The rolling surface of a garden roller is a cylinder between two dished steel ends. Each end has a straight rim, 310 mm in outside diameter and 3 mm thick, and the two rims face each other 360 mm apart. The whole roller with its tow arms should weigh about 16 kg, and everything but this cylinder comes to between 7 and 8 kg. It rolls over stones and weeds, is sometimes filled with water, and must neither leak nor leave ridges in the turf. One roller is built a year.

The weight left for the cylinder is about 8 kg, and it is best put into the wall, where it also resists dents. At 310 mm outside and 360 mm long, 3 mm of steel weighs π x 307 x 3 x 360 mm³ x 7.85 g/cm³ = 8.2 kg. That also matches the rims' thickness, so the edges meet flush, in plain butt welds. Their beads, and that of the seam along the cylinder, stand a millimetre or so proud, and are ground flush outside before coating, which leaves nothing to mark the turf.

No common tube has this size, and one piece justifies no tool. I cut a rectangle of S235 by laser and roll it. Along the middle of the wall it measures π x 307 = 964 mm, less a 0.4 mm gap for the seam. The seam runs straight along the cylinder and is butt-welded shut to hold water.

There are no holes: filler and axle belong to the ends. All cut edges disappear into welds. S235 rolls and welds easily, and the drum is powder-coated once it is complete.

CAD program (CadQuery, mm):

```python
"""Drum shell."""

import cadquery as cq

PROFILE = 20
HALF = PROFILE / 2
RAIL_TOP = 125
TOW_Z = RAIL_TOP + PROFILE + HALF
DRUM_D = 2 * TOW_Z
DRUM_W = 420
DRUM_WALL = 3
DRUM_SEAM = 0.4
END_DEEP = 30
SHELL_W = DRUM_W - 2 * END_DEEP

shell = (
    cq.Workplane("XY")
    .circle(DRUM_D / 2)
    .circle(DRUM_D / 2 - DRUM_WALL)
    .extrude(SHELL_W / 2, both=True)
    .cut(cq.Workplane("XY").box(DRUM_D, DRUM_SEAM, SHELL_W, centered=(False, True, True)))  # the butt seam, welded shut
)

result = shell
```
